The hoist reducer of a container carrier is bolted to a bed plate on top of a cross beam. The bed overhangs the beam's rear face by 303 mm, and two supports hold that overhang. Design the support.

- Origin: the top rear edge of the beam, a hollow section 600 mm high with 32 mm outside corners.
- The bed's underside is level with the beam's top.
- At full motor torque, the drums' 95 kNm tries to tip the reducer. Its rear bolts then pull each support upward with up to 75 kN, about 215 mm behind the beam's face. The motor's weight presses down when the hoist rests.
- The load reverses with every lift.
- Below and behind, the space is open to the deck.

80 a year, exposed to weather.

75 kN at 215 mm makes 16 kNm where the support meets the beam. A deep triangular plate spreads that over the beam's side wall; a short bracket would push and pull on a small patch of it.

The plate runs 565 mm down. The beam's flat side ends at 568 mm, where its corner begins, so the weld's lower end stays on flat metal. At 19 mm thick, over the 533 mm that touch the flat side, the root sees about 18 MPa, which suits a load that reverses with every lift.

It reaches 295 mm back, 8 mm short of the bed's edge, so there is room for a weld around its end. The slanted edge leaves out metal that would carry little. The tips are cut off blunt, 40 mm wide, because a sharp point would burn away in welding. It is laser-cut from S355.

The part in build123d (millimetres):

```python
"""Winch bed rib."""

import functools
import math
from build123d import *

T19 = 19.05
S355 = "structural steel S355"
WHITE = "#e4e5e8 paint"
PIECES = {}


def piece(entry, note=""):
    """Enters the piece in the parts list under its function's name."""

    def enter(make):
        make = functools.cache(make)
        make.title = " ".join(w.capitalize() if w[1:2].isdigit() else w for w in make.__name__[5:].capitalize().split("_")) + note
        PIECES[make.title] = entry if "bought" in entry else {"folder": make.__name__[5:], **entry}
        return make

    return enter


def made(finish, material=S355):
    return piece({"material": material, "finish": finish})


def sin(angle):
    return math.sin(math.radians(angle))


def cos(angle):
    return math.cos(math.radians(angle))


def outline(*corners, mode=Mode.ADD):
    """Sketch feature: a closed outline through corners (x, y) or (x, y, radius)."""
    points, runs = [Vector(c[0], c[1]) for c in corners], []
    for k, corner in enumerate(corners):
        here = points[k]
        back, on = (points[k - 1] - here).normalized(), (points[(k + 1) % len(points)] - here).normalized()
        radius, half = corner[2] if len(corner) > 2 else 0, back.get_angle(on) / 2
        reach = radius * cos(half) / sin(half)
        runs.append([here + back * reach, here + (back + on).normalized() * (radius / sin(half) - radius), here + on * reach] if radius else [here])
    edges = []
    for before, run in zip(runs[-1:] + runs, runs):
        if (run[0] - before[-1]).length > 1e-5:
            edges.append(Edge.make_line(before[-1], run[0]))
        if len(run) > 1:
            edges.append(Edge.make_three_point_arc(*run))
    add(Face(Wire(edges)), mode=mode)


@made(WHITE)
def make_winch_bed_rib():
    with BuildPart() as rib:
        with BuildSketch(Plane.YZ):
            outline((0, 0), (0, -565), (40, -565), (295, -40), (295, 0))
        extrude(amount=T19 / 2, both=True)
    return rib.part


result = make_winch_bed_rib()
```
